Each eye of a toy dog stands on a rod and should bob once for every turn of a shaft below it, then sink under its own weight.

- The shaft is a cross axle (4.7 mm over tips, 1.8 mm arms), turning at 11 to 17 rpm in either direction.
- The acetal rod is upright, 4.7 mm across with a 0.6 mm chamfer at its foot. Its axis passes 0.8 mm beside the shaft's.
- Two of the pieces sit side by side under each rod, on centres 4 mm apart, and share its load.
- Lift: at least 7 mm. The rod's foot must stay between 4 and 20 mm above the shaft's axis.
- Nothing may reach further than 19 mm from the shaft's axis.
- An eye weighs about 10 g; a child may press on it with 20 N.

Four for each toy, 400,000 a year, unlubricated.

The rod only rests on its cam, so the outline does all the work. It is an egg: a 7.7 mm base radius, a 3.7 mm nose that reaches 16 mm, and flanks of 20 mm radius between. That gives 8.3 mm of lift. The outline is symmetric, so both directions feel alike, and the flanks meet the edge of the rod's foot at 34° at most, which keeps the rod from jamming in its guide.

ABS is hard enough for 10 N on each cam and differs from the acetal rod, which helps dry sliding. Each cam is 3.8 mm thick, so two fit side by side with 0.2 mm between them.

For moulding, both faces are sunk 1 mm inside a 1.1 mm rim. A 1.8 mm web is left, which cools quickly and evenly. The cross hole on the base circle's centre takes the shaft; three more lie along the egg's axis, and the nearest two open into it.

CAD program (CadQuery, mm):

```python
"""Cam."""

from math import sqrt
import cadquery as cq

PITCH = 8
PLAY = 0.2  # between neighbouring pieces, and of a shaft in its hole
LEAD_IN = 0.3
HALF_T = PITCH / 2 - PLAY
HOLE_D = 4.9
SINK_D = 6.1
RING_D = 7
AXLE_D = HOLE_D - PLAY
AXLE_ARM = 1.8
CROSS_PLAY = 0.06  # of an axle's flanks and tips in a cross hole
CROSS_ARM, CROSS_D = AXLE_ARM + CROSS_PLAY, AXLE_D + CROSS_PLAY
LAND_GRIP, LAND_L, LAND_W = 0.03, 1.2, 0.6  # short, narrow lands grip an axle's tips: it slides under 10 to 30 N where all four stand, and under about half that in the shaft's hole, which keeps two
GEAR_SINK = 1
CAM_BASE_R, CAM_NOSE_R, CAM_LIFT, CAM_FLANK_R, CAM_RIM = 7.7, 3.7, 8.3, 20, 1.1  # the flanks meet an eye's rod at 34 degrees at most, either way round
CAM_HOLES = (-4, 0, 4, 12)


def cross(length, arm=CROSS_ARM, across=CROSS_D):
    """The hole for a cross axle, or the axle."""
    bar = cq.Workplane("XY").circle(across / 2).extrude(length / 2, both=True)
    return (
        cq.Workplane("XY")
        .box(2 * across, arm, length)
        .union(cq.Workplane("XY").box(arm, 2 * across, length))
        .intersect(bar.rotate((0, 0, 0), (0, 0, 1), 45))
    )


def lands(length, grip):
    """What stays in a cross hole to grip the axle: a low rib, its land, in each of its four tips."""
    bar = cq.Workplane("XY").circle((AXLE_D - grip) / 2).extrude(length / 2, both=True)
    return (
        cq.Workplane("XY")
        .box(PITCH, LAND_W, length)
        .union(cq.Workplane("XY").box(LAND_W, PITCH, length))
        .cut(bar.rotate((0, 0, 0), (0, 0, 1), 45))
    )


def cross_hole(land=LAND_L, grip=LAND_GRIP):
    """A cross hole that keys an axle with play, and grips it on the lands at its middle. Where two holes run together, each cuts away the other's land."""
    return cross(2 * PITCH).cut(lands(land, grip))


def egg(inset):
    """The cam's outline: base circle, nose on +x, and a flank arc that touches both."""
    nose = cq.Vector(CAM_BASE_R + CAM_LIFT - CAM_NOSE_R, 0)
    a, b = CAM_FLANK_R - CAM_BASE_R, CAM_FLANK_R - CAM_NOSE_R
    x = (a * a - b * b + nose.x**2) / (2 * nose.x)
    centre = cq.Vector(x, -sqrt(a * a - x * x))
    radius = CAM_FLANK_R - inset
    start, end = (centre + (to - centre).normalized() * radius for to in (cq.Vector(0, 0), nose))
    top = centre.y + radius
    return (
        cq.Workplane("XY")
        .moveTo(start.x, start.y)
        .threePointArc((x, top), (end.x, end.y))
        .threePointArc((nose.x + CAM_NOSE_R - inset, 0), (end.x, -end.y))
        .threePointArc((x, -top), (start.x, -start.y))
        .threePointArc((inset - CAM_BASE_R, 0), (start.x, start.y))
        .close()
    )


strip_w = SINK_D + LEAD_IN
strip = (
    cq.Workplane("XY")
    .center((CAM_HOLES[0] + CAM_HOLES[2]) / 2, 0)
    .slot2D(CAM_HOLES[2] - CAM_HOLES[0] + strip_w, strip_w)
    .extrude(GEAR_SINK)
)
ring = cq.Workplane("XY").center(CAM_HOLES[-1], 0).circle(RING_D / 2).extrude(GEAR_SINK)
sink = egg(CAM_RIM).extrude(GEAR_SINK).cut(strip).cut(ring)

part = (
    egg(0)
    .extrude(HALF_T / 2, both=True)
    .cut(sink.translate((0, 0, HALF_T / 2 - GEAR_SINK)))
    .cut(sink.translate((0, 0, -HALF_T / 2)))
)
hole = cross_hole()
for x in CAM_HOLES:
    part = part.cut(hole.translate((x, 0, 0)))

result = part
```
